- Purpose: ties a drone's rotor boom to the wing's rear tube. One sits on each side face of the boom.
- Datum: the boom's axis, where the tube crosses it.
- Boom: carbon, 20 mm square with 1 mm walls.
- Tube: 10 mm, crossing at right angles, 3 mm above the datum. It slides through both parts and the boom in one go. The boom's own holes for it are 10.1 mm, and it is glued in them.
- Load: with one rear rotor at its 34 N peak, the tube presses on the two parts with 98 N in all.
- Room: a slot in the wing, 22.2 mm long and about 2 mm wide, open at the top. The wing's upper face is about 17 mm above the datum.
- Outdoors, in contact with carbon.
- 4,000 a year.

Each side of the boom takes about 49 N, but its wall is only 1 mm thick where the tube passes through. A flat plate glued to the boom's side backs up that edge.

It is 22 mm wide and 1.9 mm thick, which fits the slot. If the tube bore on the plate alone, the pressure would be 49 / (10 x 1.9) = 2.6 MPa. The plate covers the boom's full 20 mm height, so about 290 mm² of flat face is left for glue around the hole, at 0.17 MPa. No bolts are needed.

The hole is 10.4 mm, so the tube still slides through when two plates and the boom are slightly out of line. The boom's holes are tighter, so a dry tube would bear on the thin walls alone, at 49 / (10 x 1) = 4.9 MPa. When the tube is glued in, epoxy must also fill the gap of about 0.2 mm round it in each plate, or the plates don't share the load. The upper edge slopes with the wing and stands 0.8 mm above it. Corners have a 2 mm radius.

A flat outline suits laser cutting, with no mould to pay for. The plate is tumbled, then clear anodised, since bare aluminium corrodes against carbon.

The part in CadQuery (millimetres):

```python
"""Rear boom hanger. It is drawn lying flat: x runs aft along the boom, y points up, and the origin is level with the boom's axis, straight below the tube's."""

import cadquery as cq

EDGE = 3.4  # trailing edges, the thinnest that the foam fills
WING_FOIL = [(0, 0.3, 0.3), (0.0125, 0.47, 0.15), (0.05, 0.68, 0.04), (0.1, 0.82, 0.005), (0.17, 0.94, 0), (0.3, 1, 0), (0.45, 0.94, 0),
             (0.6, 0.77, 0), (0.8, 0.42, 0), (1, 0, 0)]  # flat underside
WING_Z = 111
HALF_SPAN = 1050
ROOT_Y = 123
RIB_DEPTH = 9
BOOM_Y, BOOM_Z = 424, 117
WING = [(ROOT_Y - RIB_DEPTH, 324, 598, WING_Z, 38, 0), (250, 324, 597, WING_Z, 38, 0), (BOOM_Y, 324, 590, WING_Z, 37, 0), (700, 323, 573, WING_Z, 35, 0),
        (930, 322, 556, WING_Z, 32, 0), (980, 325, 553, 111.3, 30, 0.5), (1010, 335, 552, 112.5, 26, 3), (1030, 353, 553, 114.5, 20, 5),
        (1043, 382, 556, 116.5, 13, 5), (HALF_SPAN, 430, 560, 118, 7, 4)]
REAR_SPAR = (512, 120, 10)
BOOM = 20
HANGER = 1.9
HANGER_HALF = 11


def row_at(rows, place):
    """The row at any place, on curves that pass through the given rows and never overshoot them."""
    steps = [b[0] - a[0] for a, b in zip(rows, rows[1:])]
    rates = [[(v - u) / h for u, v in zip(a, b)] for a, b, h in zip(rows, rows[1:], steps)]
    slopes = [rates[0], *([3 * (g + h) / ((2 * h + g) / p + (h + 2 * g) / q) if p * q > 0 else 0 for p, q in zip(a, b)]
                          for a, b, g, h in zip(rates, rates[1:], steps, steps[1:])), rates[-1]]
    k = min(max(sum(r[0] <= place for r in rows) - 1, 0), len(steps) - 1)
    t, h = (place - rows[k][0]) / steps[k], steps[k]
    return [(1 + 2 * t) * (1 - t) ** 2 * a + t * (1 - t) ** 2 * h * p + t * t * (3 - 2 * t) * b + t * t * (t - 1) * h * q
            for a, b, p, q in zip(rows[k], rows[k + 1], slopes[k], slopes[k + 1])]


def foil_points(foil, row):
    """(x, z) round an aerofoil: forward along its underside, then aft over its back."""
    _, lead, trail, base, thick, curl = row
    blunt = (1, 0)
    sides = [[(lead + c * (trail - lead), base + thick * z[k] + (EDGE * blunt[k] + curl) * c ** 3 + (EDGE * blunt[k]) * 0.6 * c * c * (1 - c)) for c, *z in foil] for k in (1, 0)]
    return sides[0][:0:-1] + sides[1]


def foil_top(foil, rows, x, y):
    """The height of a flying surface's back."""
    return row_at(foil_points(foil, row_at(rows, y))[len(foil) - 1:], x)[1]


x, z, d = REAR_SPAR
front, back = (foil_top(WING_FOIL, WING, x + s * HANGER_HALF, BOOM_Y) + 0.8 - BOOM_Z for s in (-1, 1))

result = (
    cq.Workplane("XY")
    .polyline([(-HANGER_HALF, -BOOM / 2), (HANGER_HALF, -BOOM / 2), (HANGER_HALF, round(back, 1)), (-HANGER_HALF, round(front, 1))])
    .close()
    .extrude(HANGER)
    .edges("|Z")
    .fillet(2)
    .faces(">Z")
    .workplane(origin=(0, z - BOOM_Z, 0))
    .hole(d + 0.4)
)
```
